- On a robot's turning platform, this part supports a junction box and shields and ties the lines at the platform's right edge.
- Datum: turning axis and platform face; sizes are forward, right, up.
- Platform: M6 threads at (±55, 158, 0). A dome fills everything within 136 mm of the axis.
- Junction box: its back lies 206 mm right; M5 screws at 98 behind the axis, 80 and 100 up. Lines leave it up to 136 up, and may tug it with 100 N.
- Robot arm: on its rear stop it lies just inside the junction box's screws. There its cover reaches 197 right and down to 103.6 up, and a screw head on it reaches 199.8 right.
- Cable clip post: M5, upright, at (143, 184).
- Rating plate: 92 × 37 mm, facing right, centred 46 forward and 33 up; M3 screws 82 × 28 apart.
- Conduit: tied about 58 up.
- Spatter and dust. 300 a year.

One piece of 4.76 mm S235, laser-cut and bent once, gives both a shelf on the platform and an upright wall. Steel stands up to spatter.

The shelf starts 146 mm from the axis, clear of the dome, and takes the two M6 screws. An ear runs forward from it to the clip's post, whose M5 thread is cut straight in the plate.

The wall's outer face is at 206 mm. It is 72 mm high, enough for the rating plate and four tie slots at 58 mm. Only a strip at the rear rises to 136 mm, to hold the junction box, which saves a full-height wall.

The strip is about 40 mm wide where it leaves the wall. A 100 N tug at 136 mm, where the topmost line leaves the box, acts 64 mm above that, so the stress is 6,400 / (40 × 4.76² / 6) = 42 MPa. At the box's lower screw, 56 mm below the tug, the countersink leaves 28 mm of the width whole, and the stress is 5,600 / (28 × 4.76² / 6) = 53 MPa. S235 yields at 235 MPa.

Both box holes are countersunk from the inside, 90° to 11.2 mm, and take M5 × 12 countersunk screws, which lie flush. A cap head on the upper screw would stand 5 mm in from the strip and reach 104.3 mm up, and the arm's cover would strike it by about 0.6 mm on the rear stop. The angle between shelf and wall is held to 90° to 91°, so that the bend never closes past square: 1° would bring the strip in by 2 mm, and the arm's own screw head passes only 1.4 mm from it.

CAD program (build123d, mm):

```python
"""Cable guard."""

import math
from collections import namedtuple
from build123d import *

LEAD_IN = 0.5
SEAL_LEAD_IN, SEAL_ANGLE = 2, 30  # long, and degrees from the axis, where an O-ring goes into a bore
PLATE_5 = 4.76
PITCH = {3: 0.5, 4: 0.7, 5: 0.8, 6: 1, 8: 1.25, 10: 1.5, 12: 1.75, 16: 2}  # ISO 261
CLEAR = {3: 3.4, 4: 4.5, 5: 5.5, 6: 6.6, 8: 9, 10: 11, 12: 13.5, 16: 18}  # ISO 273 medium, but 0.5 wider for M16
X, Y, Z = Vector(1, 0, 0), Vector(0, 1, 0), Vector(0, 0, 1)
ORIGIN = Vector(0, 0, 0)


def outline(corners):
    """A face in XY through corners (x, y) or (x, y, radius)."""
    points, runs = [Vector(c[0], c[1]) for c in corners], []
    for k, corner in enumerate(corners):
        at, radius = points[k], corner[2] if len(corner) > 2 else 0
        back, on = (points[k - 1] - at).normalized(), (points[(k + 1) % len(points)] - at).normalized()
        half = math.radians(back.get_angle(on)) / 2
        reach, bulge = radius / math.tan(half), radius / math.sin(half) - radius
        runs.append((at + back * reach, at + (back + on).normalized() * bulge, at + on * reach) if radius else (at,))
    edges = []
    for run, following in zip(runs, runs[1:] + runs[:1]):
        if len(run) == 3:
            edges.append(Edge.make_three_point_arc(*run))
        if (run[-1] - following[0]).length > 1e-6:
            edges.append(Edge.make_line(run[-1], following[0]))
    face = Face(Wire(edges))
    return face if face.normal_at().Z > 0 else outline(corners[::-1])


def oblong(x0, x1, y0, y1, radius=0):
    return [(x0, y0, radius), (x1, y0, radius), (x1, y1, radius), (x0, y1, radius)]


def prism(plane, corners, height):
    return Solid.extrude(plane * outline(corners), plane.z_dir * height)


def spun(profile, at=ORIGIN, way=Z):
    """A body of revolution from (radius, height) or (radius, height, fillet)."""
    return seat(at, way) * Solid.revolve(Plane.XZ * outline(profile), 360, Axis.Z)


def rod(at, way, d, length):
    return Solid.make_cylinder(d / 2, length, Plane(seat(at, way)))


def across(way):
    """The two axes that sizes on a face are given along."""
    if abs(way.Y) > 0.999:
        return X, Z
    return (Y, Z) if abs(way.X) > 0.999 else (Y.cross(way).normalized() * math.copysign(1, way.Z), Y)


def seat(at, way):
    return Plane(at, x_dir=across(way)[0], z_dir=way).location


def grid(xs, ys, zs):
    return [Vector(x, y, z) for x in xs for y in ys for z in zs]


Cut = namedtuple("Cut", "kind way spots size depth more")


def spots_of(spots):
    return [Vector(s) for s in (spots if isinstance(spots, list) else [spots])]


def lead_in(cut):
    """How much wider a bore's mouth is a side, and how long its lead-in."""
    return (SEAL_LEAD_IN * math.tan(math.radians(SEAL_ANGLE)), SEAL_LEAD_IN) if cut.kind == "seal bore" else (LEAD_IN, LEAD_IN)


def drilled(way, spots, d, depth):
    return Cut("drill", way, spots_of(spots), d, depth, None)


def tapped(way, spots, m, depth, pitch=None):
    return Cut("tap", way, spots_of(spots), m, depth, pitch or PITCH[m])


def countersunk(way, spots, d):
    """A 90 degree cone, d wide at the face."""
    return Cut("countersink", way, spots_of(spots), d, d / 2, None)


CUTTER_CORNER = 9.525  # of a 3/4 inch end mill
DRILL_POINT = math.tan(math.radians(20)) / 2  # height of a 140 degree point over its diameter
TAP_RUN_OUT = 2.5  # pitches that the drill goes past the thread
REAM_STOCK = 0.2


def cutters(cut):
    for spot in cut.spots:
        if cut.kind == "face" and isinstance(cut.size, tuple):
            w, h = cut.size
            yield prism(Plane(seat(spot, cut.way)), oblong(-w / 2, w / 2, -h / 2, h / 2, CUTTER_CORNER), cut.depth)
        elif cut.kind == "face":
            yield rod(spot, cut.way, cut.size, cut.depth)
        elif cut.kind in ("bore", "seal bore"):
            r, (wider, long) = cut.size / 2, lead_in(cut)
            yield spun([(0, 0), (r + wider, 0), (r, -long), (r, -cut.depth), (0, -cut.depth)], spot, cut.way)
        elif cut.kind in ("tap", "ream") and cut.more:
            less, further = (cut.more, TAP_RUN_OUT * cut.more) if cut.kind == "tap" else (REAM_STOCK, cut.more)
            r, core, end = cut.size / 2, round(cut.size - less, 1) / 2, -cut.depth - further
            yield spun([(0, 0), (r, 0), (r, -cut.depth), (core, -cut.depth), (core, end), (0, end - 2 * core * DRILL_POINT)], spot, cut.way)
        elif cut.kind == "countersink":
            yield spun([(0, 0), (cut.size / 2, 0), (0, -cut.depth)], spot, cut.way)
        elif cut.kind == "drill" and cut.more:
            yield spun([(0, 0), (cut.size / 2, 0), (cut.size / 2, -cut.depth), (0, -cut.depth - cut.more)], spot, cut.way)
        else:
            yield rod(spot, -cut.way, cut.size, cut.depth)


def machined(blank, cuts):
    """The blank with its features cut."""
    with BuildPart() as piece:
        add(blank)
        if cuts:
            add([tool for cut in cuts.values() for tool in cutters(cut)], mode=Mode.SUBTRACT)
    return piece.part


class Sheet:
    """A blank in XY with its underside on z = 0. folds are (x, angle) along y, upward if positive, with an inner radius of `radius` thicknesses.
    x is measured along the underside through the sharp corners. holes (x, y, d) and windows are cut with the blank;
    drills (x, y, d) and taps (x, y, thread) follow in a jig."""

    def __init__(self, thickness, corners, holes=(), windows=(), drills=(), taps=(), folds=(), radius=1):
        self.radius, self.k = radius * thickness, 0.43 if radius > 1 else 0.38
        self.t, self.corners, self.holes, self.windows, self.drills, self.taps, self.folds = thickness, corners, holes, windows, drills, taps, folds

    def allowance(self, angle):
        return math.radians(abs(angle)) * (self.radius + self.k * self.t)

    def setback(self, angle):
        return (self.radius + self.t * (angle > 0)) * math.tan(math.radians(abs(angle)) / 2)

    def flat(self, x):
        return x - sum(2 * self.setback(angle) - self.allowance(angle) for at, angle in self.folds if at < x)

    def bend_lines(self):
        return [(self.flat(at) - self.setback(angle) + self.allowance(angle) / 2, angle) for at, angle in self.folds]

    def at(self, x, y, z=0):
        """Where a point of the blank lies once it is folded."""
        place, done = Location(), 0
        for fold, angle in self.folds:
            if fold < x:
                place, done = place * Pos(fold - done, 0, 0) * Rot(0, -angle, 0), fold
        return place * Pos(x - done, y, z)

    def legs(self):
        """The underside's plane of each flat leg."""
        return [Plane(self.at(x, 0)) for x in (min(c[0] for c in self.corners), *(fold + 1 for fold, _ in self.folds))]

    def blank(self):
        face, *windows = [outline([(self.flat(c[0]), *c[1:]) for c in corners]) for corners in (self.corners, *self.windows)]
        holes = [Face(Wire.make_circle(d / 2, Plane((self.flat(x), y, 0)))) for x, y, d in self.holes]
        return face.cut(*windows, *holes).faces()[0] if windows or holes else face

    def cuts(self):
        top = lambda x, y: (self.at(x, y).z_axis.direction, self.at(x, y, self.t).position)
        return {**{f"hole {k + 1}": drilled(*top(x, y), d, self.t) for k, (x, y, d) in enumerate(self.drills)},
                **{f"thread {k + 1}": tapped(*top(x, y), m, self.t + 2 * PITCH[m]) for k, (x, y, m) in enumerate(self.taps)}}


DISC_TOP = 228
GUARD_SCREWS = [Vector(x, -158, DISC_TOP) for x in (-55, 55)]
WELD_POST = Vector(125, -118, DISC_TOP + 2)


def slot(x, y, length, width):
    return oblong(x - length / 2, x + length / 2, y - width / 2, y + width / 2, min(length, width) / 2)


GUARD_Y, GUARD_Z = 206, DISC_TOP
JUNCTION_THREADS = tapped(-Z, grid([0], (-24, -4), [0]), 5, 10)
JUNCTION_X, JUNCTION_UP = -98, 104
JUNCTION_SINK = 11.2  # the box's M5 screws lie flush, clear of the arm's cover
CLIP_REACH = 18
SHELF_POST = Vector(WELD_POST.X + CLIP_REACH, -184, GUARD_Z + PLATE_5)
RATING_AT = Vector(46, -GUARD_Y, GUARD_Z + 33)
RATING_SCREWS = grid((-41, 41), (-14, 14), [0])
# The bend's tolerance is 90 to 91 degrees between shelf and wall: closed further, the strip would meet the arm
GUARD = Sheet(PLATE_5, [(146, -70, 4), (180, -70, 4), (190, -116, 4), (GUARD_Y + 136, -116, 4), (GUARD_Y + 136, -82, 4), (GUARD_Y + 72, -76, 8), (GUARD_Y + 72, 104, 8),
                        (194, 104, 2), (194, 156, 6), (164, 156, 6), (164, 70, 4), (146, 70, 4)],
              [*[(-s.Y, s.X, CLEAR[6]) for s in GUARD_SCREWS], *[(GUARD_Y + JUNCTION_UP + s.Y, JUNCTION_X, CLEAR[5]) for s in JUNCTION_THREADS.spots]],
              [slot(GUARD_Y + 58, x, 10, 5) for x in (-50, -20, 66, 96)],
              taps=[(-SHELF_POST.Y, SHELF_POST.X, 5), *[(GUARD_Y + RATING_AT.Z - GUARD_Z + s.Y, RATING_AT.X + s.X, 3) for s in RATING_SCREWS]], folds=[(GUARD_Y, 90)])
sheet = GUARD

blank, far = sheet.blank(), 2000
strip = lambda x0, x1: (blank & outline(oblong(x0, x1, -far, far))).faces()
place, start = Location(), -far
with BuildPart() as piece:
    for middle, angle in sheet.bend_lines():
        length = sheet.allowance(angle)
        begin = middle - length / 2
        add([place * Solid.extrude(leg, Z * sheet.t) for leg in strip(start, begin)])
        centre = Vector(begin, 0, sheet.t + sheet.radius if angle > 0 else -sheet.radius)
        for zone in strip(begin, begin + length):
            box = zone.bounding_box()
            edge = Plane.YZ.offset(begin) * outline(oblong(box.min.Y, box.max.Y, 0, sheet.t))
            add(place * Solid.revolve(edge, abs(angle), Axis(centre, -Y if angle > 0 else Y)))
        place, start = place * Pos(centre) * Rot(0, -angle, 0) * Pos(-centre - X * length), begin + length
    add([place * Solid.extrude(leg, Z * sheet.t) for leg in strip(start, far)])

box_holes = [sheet.at(GUARD_Y + JUNCTION_UP + s.Y, JUNCTION_X, sheet.t).position for s in JUNCTION_THREADS.spots]  # on the wall's inside
result = machined(piece.part, {**sheet.cuts(), "box countersinks": countersunk(-X, box_holes, JUNCTION_SINK)})
```
